- Top section of a two-finger gripper. Four links pivot in it, and a yoke slides up and down inside.
- Datum: gripper axis, z from the mounting face; the head stands on the housing (52 x 45 mm, its top cut back to x = -26 to 20) at z = 85.
- Link pins, 5 x 35 mm along y, at x = ±19, z = 109 (up to 1,200 N) and x = ±9, z = 123 (420 N). Links with bush flanges are 25 mm wide, their root eyes 10.5 mm across; they swing from upright to 43.8° outward.
- Yoke: 31 x 22 mm, with ends of 9 mm width reaching y = ±20.5. Its buffers must stop at z = 113.45.
- Yoke's guide pins, 5 mm, at (0, ±16), end at z = 118.3.
- Yoke pins, 3 mm with M4 plugs, are fitted in place at x = ±12, z = 101.15.
- M4 tie screws at (±9.5, ±17.5) reach z = 94.2; dowels at (-14.5, ±19.5).
- Bracket threads M4, 8 deep, at x = ±19.5, z = 89, front and back.
- Crown strip, 8.8 x 37.4 x 4 mm, bears the finger springs. It lies across both cheeks, flush with the top at z = 132.8, held by M2 screws at (0, ±15.2).
- Must enter a 70 x 50 mm opening. 400 a year.

Pivots out of line would twist the links, so the two cheeks are one piece of milled 6061-T6. Each root bore is reamed from the back, through one cheek and blind into the other, in one pass. The front stays closed, and an M6 plug keeps each pin in.

The slot between the cheeks is 25.3 mm: the links with their flanges, and 0.3 mm of float. That leaves cheeks of 9.85 mm. A 0.8 mm lead-in at the top helps the bushes in.

The head swells to 62 mm at z = 108. The pocket for the link roots is 54 mm long there, and the swell keeps end walls of 2 to 4 mm that tie the cheeks together. At 62 x 45 mm it still passes the opening.

The yoke's way is milled from below, with a narrower recess for its ends whose floor is the opening stop. Two M5 ports in the back let the yoke pins in; plugs close them.

The part in build123d (millimetres):

```python
"""Head."""

from collections import namedtuple
from math import asin, cos, degrees, radians, sin, sqrt, tan
from build123d import *

BODY_X, BODY_Y, BEVEL = 52, 45, 3
SIDE, FACE = BODY_X / 2, BODY_Y / 2
BASE_TOP, HEAD_Z, HEAD_TOP = 20, 85, 132.8
LEAD_IN = 0.3  # chamfer of seams and hole mouths
SWELL_X, SWELL_Z, SWELL_R, WAIST_R = 31, 108, 10, 8.5
SHOULDER_ANGLE, SHOULDER_R = 33, 5
LIP_Z = 110  # the cheeks stand free above this
ROOT_POCKET_X, ROOT_POCKET_Z, YOKE_WAY_X = 27, 102, 17.2
CORNER_R = 3.5  # milled inside corners
SIDE_PATTERN_X, SIDE_PATTERN_Z = 19.5, (47, 89)  # bracket threads, front and back; the row at z = 47 is in the housing
MOUNT_DEPTH = 8
TIE_X = 9.5
TIE_Y = 17.5
DOWEL_X, DOWEL_Y, DOWEL_D, DOWEL_LENGTH = (-2, -14.5), 19.5, 3, 8  # off centre: the sections fit one way only
CROWN_X = 8.8
CROWN_Y = 37.4
CROWN_T = 4
CROWN_SCREW_Y = 15.2
STROKE, LINK_L = 90, 65
OUTER_X, OUTER_Z = 19, 109  # root of the driven link
SPAN_X, SPAN_Z = 10, 14  # from an outer pivot inward and up to the inner one
INNER_X, INNER_Z = OUTER_X - SPAN_X, OUTER_Z + SPAN_Z
SWING = degrees(asin(STROKE / 2 / LINK_L))  # the links stand upright when closed
LINK_W = 24
ROOT_PIN_D = 5
ROOT_PIN_L = 35
ROOT_PLUG_L = 5
BUSH_FLANGE_T = 0.5
END_FLOAT = 0.3  # of each pivot; widths and lengths that set it are held to 0.1
CHEEK_GAP = LINK_W + 2 * BUSH_FLANGE_T + END_FLOAT
CHEEK_LEAD_IN = 0.8
LEVER_L = 12
LEVER_X, LEVER_Z = LEVER_L * cos(radians(SWING / 2)), LEVER_L * sin(radians(SWING / 2))
COUPLER_L = 13
YOKE_PIN_X = 12
HORN_R, HORN_TOP = 4.5, 10  # the yoke's ends rise, to lengthen its guide
GUIDE_D = 5
GUIDE_Y = 16
YOKE_Z = OUTER_Z + LEVER_Z - sqrt(COUPLER_L**2 - (YOKE_PIN_X - OUTER_X + LEVER_X) ** 2)
OVERRUN = 0.3
BUFFER_T = 2
SCREW_D = 8
LEAD = 1.5
STOP_Z = round(YOKE_Z + HORN_TOP + BUFFER_T + OVERRUN, 2)  # the opening buffers meet the head here
PITCH = {2: 0.4, 2.5: 0.45, 3: 0.5, 4: 0.7, 5: 0.8, 6: 1, SCREW_D: LEAD}
DRILL_POINT = 0.3  # height of a 118 degree point, in diameters
UP = (0, 0, 1)
DOWN = (0, 0, -1)
BACK = (0, 1, 0)
FRONT = (0, -1, 0)
Holes = namedtuple("Holes", "kind d depth at way through mouth", defaults=(False, LEAD_IN))


def corners(a, b):
    return [(-a, -b), (a, -b), (a, b), (-a, b)]


def at_height(points, z):
    return [(x, y, z) for x, y in points]


def side_mounts(z, way):
    return Holes("tap", 4, MOUNT_DEPTH, [(x, -way[1] * FACE, z) for x in (-SIDE_PATTERN_X, SIDE_PATTERN_X)], way)


TIES = corners(TIE_X, TIE_Y)
LOWER_DOWELS, UPPER_DOWELS = ([(x, y, z) for y in (-DOWEL_Y, DOWEL_Y)] for x, z in zip(DOWEL_X, (BASE_TOP, HEAD_Z)))
ROOTS = [(OUTER_X, OUTER_Z), (-OUTER_X, OUTER_Z), (INNER_X, INNER_Z), (-INNER_X, INNER_Z)]
CROWN_SCREWS = [(0, -CROWN_SCREW_Y), (0, CROWN_SCREW_Y)]
GUIDES = [(0, -GUIDE_Y), (0, GUIDE_Y)]
DOWEL_DEPTH, DOWEL_SLIP = DOWEL_LENGTH / 2 + 0.5, DOWEL_D + 0.03
HEAD_TIES = Holes("tap", 4, 10.5, at_height(TIES, HEAD_Z), UP)
HEAD_DOWELS = Holes("ream", DOWEL_SLIP, DOWEL_DEPTH, UPPER_DOWELS, UP)
HEAD_MOUNTS = [side_mounts(SIDE_PATTERN_Z[1], way) for way in (BACK, FRONT)]
ROOT_BORES = Holes("ream", ROOT_PIN_D + 0.02, FACE + ROOT_PIN_L / 2, [(x, FACE, z) for x, z in ROOTS], FRONT, mouth=0.8)
ROOT_TAPS = Holes("tap", 6, ROOT_PLUG_L + 1.5, ROOT_BORES.at, FRONT)
PIN_PORTS = Holes("tap", 5, 8.5, [(x, FACE, YOKE_Z) for x in (YOKE_PIN_X, -YOKE_PIN_X)], FRONT)
GUIDE_BORES = Holes("ream", GUIDE_D + 0.03, 5.5, at_height(GUIDES, STOP_Z), UP)
CROWN_TAPS = Holes("tap", 2, 5, at_height(CROWN_SCREWS, HEAD_TOP - CROWN_T), DOWN, mouth=0.1)


def pilot(holes):
    """Size and full depth of the drill that goes ahead of a tap or reamer."""
    if holes.kind == "tap":
        pitch = PITCH[holes.d]
        return round(holes.d - pitch, 2), holes.depth + (1.6 if holes.mouth == 0 else 3) * pitch
    if holes.kind == "ream":
        return round(holes.d - 0.2, 1), holes.depth + 0.6
    return holes.d, holes.depth


def drill(*sets):
    """Hole feature: cuts each set of holes, with mouth chamfer and drill point, from the part being built."""
    for holes in sets:
        r, (core, deep) = holes.d / 2, pilot(holes)
        section = [(0, 0), (r + holes.mouth, 0), (r, holes.mouth), (r, holes.depth)]
        if holes.through or holes.kind == "flat":
            section += [(0, holes.depth)]
        else:
            section += [(core / 2, holes.depth), (core / 2, deep), (0, deep + DRILL_POINT * core)]
        for mouth in holes.at:
            revolve(Plane(mouth, z_dir=holes.way) * half_section(section), Axis(mouth, holes.way), mode=Mode.SUBTRACT)


def half_section(points):
    """A turned section through (radius, z) points."""
    with BuildSketch(Plane.XZ) as sketch:
        Polygon(*dict.fromkeys(points), align=None)
    return sketch.sketch


def panel(plane, u, v, r=CORNER_R):
    """A rectangle with round corners; u and v are each a centred width or a (from, to) pair."""
    (u0, u1), (v0, v1) = (s if isinstance(s, tuple) else (-s / 2, s / 2) for s in (u, v))
    with BuildSketch(plane) as sketch:
        with Locations(((u0 + u1) / 2, (v0 + v1) / 2)):
            Rectangle(u1 - u0, v1 - v0)
        if r:
            fillet(sketch.vertices(), r)
    return sketch.sketch


def head_outline():
    lean = radians(SHOULDER_ANGLE)
    swell = Vector(SWELL_X - SWELL_R, SWELL_Z)
    waist = Vector(SIDE + WAIST_R, SWELL_Z - sqrt((SWELL_R + WAIST_R) ** 2 - (SIDE + WAIST_R - swell.X) ** 2))
    turn = swell + (waist - swell).normalized() * SWELL_R
    shoulder = swell + Vector(cos(lean), sin(lean)) * SWELL_R
    top_x = shoulder.X - (HEAD_TOP - shoulder.Y) * tan(lean)
    with BuildSketch(Plane.XZ) as sketch:
        with BuildLine():
            Polyline((0, HEAD_Z), (SIDE, HEAD_Z), (SIDE, waist.Y))
            RadiusArc((SIDE, waist.Y), turn, WAIST_R)
            RadiusArc(turn, shoulder, -SWELL_R)
            FilletPolyline(shoulder, (top_x, HEAD_TOP), (0, HEAD_TOP), radius=SHOULDER_R)
            mirror(about=Plane.YZ)
        make_face()
    return sketch.sketch


RUN_OUT = 8
FINGER_SLOT = panel(Plane.XY.offset(LIP_Z), 2 * (SWELL_X + RUN_OUT), CHEEK_GAP, 7)
ROOT_POCKET = panel(Plane.XY.offset(ROOT_POCKET_Z), 2 * ROOT_POCKET_X, CHEEK_GAP)
YOKE_WAY = panel(Plane.XY.offset(ROOT_POCKET_Z + 0.5), 2 * YOKE_WAY_X, CHEEK_GAP, 5.9)
HORN_WAY = panel(Plane.XY.offset(STOP_Z), 2 * HORN_R + 1.6, 2 * (GUIDE_Y + HORN_R) + 1, 5.1)
CROWN_RECESS = panel(Plane.XY.offset(HEAD_TOP - CROWN_T), CROWN_X + 0.3, CROWN_Y + 0.3, CORNER_R + 0.15)

with BuildPart() as head:
    extrude(head_outline(), FACE, both=True)
    chamfer([e for e in head.edges().filter_by(Plane.XZ) if e.center().Z > HEAD_Z + 1], BEVEL)
    for pocket in (FINGER_SLOT, ROOT_POCKET, CROWN_RECESS):
        extrude(pocket, HEAD_TOP - HEAD_Z, dir=UP, mode=Mode.SUBTRACT)
    with BuildSketch(Plane.YZ):  # lead-in for the links' bushes
        with Locations(*[(s * CHEEK_GAP / 2, HEAD_TOP) for s in (-1, 1)]):
            RegularPolygon(CHEEK_LEAD_IN, 4)
    extrude(amount=SWELL_X, both=True, mode=Mode.SUBTRACT)
    for pocket in (YOKE_WAY, HORN_WAY):
        extrude(pocket, HEAD_TOP - HEAD_Z, dir=DOWN, mode=Mode.SUBTRACT)
    drill(HEAD_TIES, HEAD_DOWELS, *HEAD_MOUNTS, ROOT_BORES, ROOT_TAPS, PIN_PORTS, GUIDE_BORES, CROWN_TAPS)

result = head.part
```
